The battery tray of a driverless truck rests on a support at each side, 120 a year in all. The supports stand on a flat steel deck, and the tray must clear screw heads that rise 32 mm above it. The tray is 276 mm long along the truck. On each side it has four 11 mm holes in a line, 35 and 90 mm to either side of its middle, and a side wall stands 27 mm outside that line. Tray and battery weigh about 300 kg, and nearly all of it comes on one support while the battery is rolled out sideways.

A solid bar does this with the least work: S355 flat, 40 x 35 mm, sawn to 260 mm and welded to the deck. The 35 mm height carries the tray 3 mm clear of the screw heads. The 40 mm width leaves 7 mm to the side wall.

The four holes are for M10 threads. They are drilled and tapped once the bar is welded in, so that they match the tray and not the weld's pull. The height gives the screws ample thread, with no nuts to reach under the deck.

With the whole 3 kN on one bar, the pressure under the tray is only 0.3 MPa. The bar's size comes from the clearance and the threads, not from strength.

CAD program (OpenSCAD, mm):

```openscad
// Tray bearer.

$fn = 96;

BEARER_W = 40;
BEARER_H = 35;
BEARER_LONG = 260;
// from the bar's middle; the second pair also holds the steel angle that keeps the battery from rolling out
TRAY_HOLES = [-35, 35];
KEEPER_HOLES = [-90, 90];
eps = 0.01;

difference() {
    translate([-BEARER_W / 2, -BEARER_LONG / 2, 0])
        cube([BEARER_W, BEARER_LONG, BEARER_H]);
    for (y = concat(TRAY_HOLES, KEEPER_HOLES))
        translate([0, y, -eps])
            cylinder(d = 10, h = BEARER_H + 2 * eps);
}
```
